This frame carries the motor and controls of a vacuum pump on its plastic deck. Positions (x,y) in mm from its centre; front is +y.

- Motor, 4.6 kg, air-cooled: (25,-15), four M5 on 65; pump column's 55 collar below.
- Deck: 4.2 screws (±96,±97), (96,66); collars 21.5 (-20.7,82.8), (-86.5,-5.4), 18 (-72,-76), 16 (-55,-15); pillars 9.6 (60,-90), (97,-12), 5.6 (79,-72), (95,-72).
- Front, leaning 6° inward from y=121, heights up the slope: 60 gauges, three screws on 69, (28,102), (-52,102); M12 taps, flats 11, (28,26), (-52,26); 20 switch (84,44); M12 fuse holder, flats 11, (84,76); 12 lamp (84,106).
- Rear, likewise from y=-121: 8 valve stem (-33.5,116), M3 (-28.5,104), (-28.5,128); M10 barbs (-72,25.5), (-22,25.5); 14 cord liner (40.5,27.5), M3 (44,58).
- Hood, 168 high inside: sides lean 5° from x=±112.5; M4 screws y=±108, 14 up.

Cord and motor earths join here. Wet bench. Keep out a 12 mm finger. 4,000 yearly.

A 4.6 kg motor standing on plastic alone could slowly tilt, and both earths need one conductor. Steel sheet does both jobs, so this is 1.5 mm DC01, laser-cut, bent and powder coated against the wet bench.

One blank takes four upward bends: two panels for the controls and two side flanges, 22 mm high. The walls lean as the hood does, and the corners stay open, so nothing is welded.

Floor holes clear the column's collar and the deck's collars and pillars, so the sheet lies flat.

M4 has a 0.7 mm pitch, and 1.5 mm of sheet would hold only two threads. The flanges therefore have holes for clinch nuts. The tap holes have two flats, so a tap cannot turn when a hose is pushed on.

Seven 5 mm slots in the rear panel let motor air out and keep the finger out. The motor seat and both earth points stay unpainted, for bare metal contact.

CAD program (build123d, mm):

```python
"""Chassis. The x places of motor, deck features and controls are listed from the tank's centre; less HOOD_X, they are the brief's."""

from math import cos, radians, sin, tan
from build123d import *

WALL = 3  # of the large mouldings
TANK_H = 236
PORT_HOLE = 16.5
FIELD = TANK_H + WALL
COLLAR_H, COLLAR_WALL = 6, 2.5
HOOD_X = 62
HOOD_W = 231
HOOD_D = 249
HOOD_R = 22
SIDE_LEAN, LEAN = 5, 6  # of the sides, and of the two panels
HOOD_SCREW_Y = 108
HOOD_SCREW_UP = 14
VENTS, VENT_PITCH, VENT_W, VENT_L, VENT_X, VENT_UP = 7, 10, 5, 53, 101, 112.5
SHEET, BEND_R = 1.5, 1.5
PANEL_Y, PANEL_W, PANEL_H, PANEL_TOP = HOOD_D / 2 - WALL - 0.5, 217, 167.5, 193
BROW = 12  # the front panel is so much lower, under a deeper lip of the hood
FLANGE_X, FLANGE_L, FLANGE_H = HOOD_W / 2 - WALL, 231, 22
PANEL_START, FLANGE_START = [(BEND_R + SHEET) * tan(radians(45 + a / 2)) for a in (LEAN, SIDE_LEAN)]  # where the bends end
FLOOR_W = 2 * (FLANGE_X - FLANGE_START)
FLOOR_D = 2 * (PANEL_Y - PANEL_START)
VALVE_AT, INLET_AT, OUTLET_AT = (28.5, 116), (-10, 25.5), (40, 25.5)
CORD_AT = (102.5, 27.5)
CLIP_AT = (106, 58)
LINER_D = 14
KEYED_D, KEYED_AF = 12, 11  # the threads of taps and fuse holder have two flats, so that they can't turn in the panel
GAUGE_X, GAUGE_UP, TAP_UP = (90, 10), 102, 26
SWITCH_AT, FUSE_AT, LAMP_AT = (146, 44), (146, 76), (146, 106)
CHASSIS_SCREWS = [(HOOD_X + dx, y) for dx in (-96, 96) for y in (-97, 97)]
STRIP_AT, STRIP_PITCH, CAPACITOR_AT, CAPACITOR_EAR = (149, -72), 8, (127, 66), 31
EARTHS = [(57, -97), (66, -85)]  # one stud for the cord's earth, one for the motor's
PILLAR_H = 14
MOTOR_X = 87
MOTOR_Y = -15
SPIGOT = 50
MOTOR_PCD = 65
RISER_R = 80
WATER_HOSE = 9
PIPE_L = 11
PIPE_GAP = 2.4
HEADER_X = MOTOR_X - RISER_R
HEADER_Z = 208
BRANCH_Y = 45
BRANCH_L = 30
FEED_D = 10
NOZZLE_T = 2.5
EJECTOR_SOCKET = PIPE_L + PIPE_GAP + NOZZLE_T
EJECTOR_Z, EJECTOR_TURNS, CHECK_REACH = HEADER_Z - BRANCH_L + PIPE_L - EJECTOR_SOCKET, (57, 120), 63
PANEL_THREAD = 10
GAUGE_R = 30
GAUGE_PCD = 69
RETURN_AT = (INLET_AT[0], -76)
VALVE_SCREWS = [(5, 12), (5, -12)]
STEM_D = 8
CUT = Mode.SUBTRACT


def polar(r, angle):
    return r * cos(radians(angle)), r * sin(radians(angle))


EJECTORS = [Pos(HEADER_X, MOTOR_Y + s * BRANCH_Y, EJECTOR_Z) * Rot(0, 0, turn) for s, turn in zip((1, -1), EJECTOR_TURNS)]
CHECKS = [e * Pos(CHECK_REACH, 0, FIELD + COLLAR_H - EJECTOR_Z) for e in EJECTORS]
COLLARS = [*[(c.position.X, c.position.Y, PORT_HOLE) for c in CHECKS], (*RETURN_AT, WATER_HOSE + 4), (HEADER_X, MOTOR_Y, FEED_D + 1)]  # x, y, bore
STRIP_SCREWS = [(STRIP_AT[0] + s * STRIP_PITCH, STRIP_AT[1]) for s in (-1, 1)]
CAPACITOR_SCREW = (CAPACITOR_AT[0] + CAPACITOR_EAR, CAPACITOR_AT[1])
DECK_SCREWS = [(*p, 4.2) for p in (*CHASSIS_SCREWS, CAPACITOR_SCREW)]  # x, y, size
WIRE_CLIPS = [Pos(x, y, FIELD + PILLAR_H) * Rot(0, 0, turn) for x, y, turn in ((122, -90, 90), (159, -12, 0))]
PILLARS = [*[(*p, 2.2) for p in STRIP_SCREWS], *[(c.position.X, c.position.Y, 4.2) for c in WIRE_CLIPS]]
GAUGE_SCREWS = [polar(GAUGE_PCD / 2, a) for a in (90, 210, 330)]


def keyed(play=0):
    with BuildSketch() as section:
        Circle((KEYED_D + play) / 2)
        Rectangle(KEYED_AF + play, 2 * KEYED_D, mode=Mode.INTERSECT)
    return section.sketch


def vents():
    with BuildSketch() as slots:
        with GridLocations(VENT_PITCH, 0, VENTS, 1):
            SlotOverall(VENT_L, VENT_W, rotation=90)
    return slots.sketch


def floor_face():
    holes = [*[(x, y, d + 2 * COLLAR_WALL + 1) for x, y, d in COLLARS], *[(x, y, d + 0.6) for x, y, d in DECK_SCREWS],
             *[(x, y, 2 * d + 2.5) for x, y, d in PILLARS], *[(*p, 4) for p in EARTHS], (MOTOR_X, MOTOR_Y, SPIGOT + 5.4)]
    with BuildSketch() as face:
        Rectangle(FLOOR_W, FLOOR_D)
        for x, y, d in holes:
            with Locations((x - HOOD_X, y)):
                Circle(d / 2, mode=CUT)
        with Locations((MOTOR_X - HOOD_X, MOTOR_Y)), PolarLocations(MOTOR_PCD / 2, 4, 45):
            Circle(5.5 / 2, mode=CUT)
    return face.sketch


def panel_face(holes, facing, high=PANEL_H):
    """A panel as seen from outside; holes are x, up and diameter."""
    with BuildSketch() as face:
        Polygon((-PANEL_W / 2, PANEL_START), (PANEL_W / 2, PANEL_START), (PANEL_TOP / 2, high), (-PANEL_TOP / 2, high), align=None)
        fillet(face.vertices().group_by(Axis.Y)[-1], HOOD_R - WALL)
        for x, up, d in holes:
            with Locations((facing * (HOOD_X - x), up)):
                Circle(d / 2, mode=CUT)
    return face.sketch


def rear_face():
    valve = [(*VALVE_AT, STEM_D + 0.5), *[(VALVE_AT[0] + x, VALVE_AT[1] + y, 3.4) for x, y in VALVE_SCREWS]]
    with BuildSketch() as face:
        add(panel_face([*valve, *[(*p, PANEL_THREAD + 0.4) for p in (INLET_AT, OUTLET_AT)], (*CORD_AT, LINER_D + 0.4), (*CLIP_AT, 3.4)], -1))
        with Locations((VENT_X - HOOD_X, VENT_UP)):
            add(vents(), mode=CUT)
    return face.sketch


def front_face():
    holes = [(*SWITCH_AT, 20.2), (*LAMP_AT, 12.4)]
    for x in GAUGE_X:
        holes += [(x, GAUGE_UP, 2 * GAUGE_R + 1), *[(x + u, GAUGE_UP + v, 2.3) for u, v in GAUGE_SCREWS]]
    with BuildSketch() as face:
        add(panel_face(holes, 1, PANEL_H - BROW))
        with Locations(*[(HOOD_X - x, up) for x, up in (FUSE_AT, *[(x, TAP_UP) for x in GAUGE_X])]):
            add(keyed(0.4), mode=CUT)
        with Locations((HOOD_X - SWITCH_AT[0], SWITCH_AT[1] + 10)):
            Rectangle(2.4, 2, mode=CUT)  # notch for the switch's key
    return face.sketch


def flange_face():
    with BuildSketch() as face:
        with Locations((0, FLANGE_START)):
            Rectangle(FLANGE_L, FLANGE_H - FLANGE_START, align=(Align.CENTER, Align.MIN))
        fillet(face.vertices().group_by(Axis.Y)[-1], 3)
        with Locations((-HOOD_SCREW_Y, HOOD_SCREW_UP), (HOOD_SCREW_Y, HOOD_SCREW_UP)):
            Circle(5.4 / 2, mode=CUT)  # for M4 clinch nuts
    return face.sketch


WALLS = [(flange_face, 90, FLOOR_W / 2, FLANGE_L, SIDE_LEAN, FLANGE_START), (flange_face, 270, FLOOR_W / 2, FLANGE_L, SIDE_LEAN, FLANGE_START),
         (front_face, 180, FLOOR_D / 2, PANEL_W, LEAN, PANEL_START), (rear_face, 0, FLOOR_D / 2, PANEL_W, LEAN, PANEL_START)]


def bent_wall(face, long, lean, start):
    with BuildPart() as wall:
        with BuildSketch(Plane.XZ):
            Rectangle(long, SHEET, align=(Align.CENTER, Align.MIN))
        revolve(axis=Axis((0, 0, SHEET + BEND_R), (-1, 0, 0)), revolution_arc=90 + lean)
        with BuildSketch(Pos(0, -start) * Rot(90 - lean, 0, 0)):
            add(face)
        extrude(amount=-SHEET)
    return wall.part


with BuildPart() as chassis:
    extrude(floor_face(), SHEET)
    for face, turn, edge, long, lean, start in WALLS:
        with Locations(Rot(0, 0, turn) * Pos(0, -edge)):
            add(bent_wall(face(), long, lean, start))

result = chassis.part
```
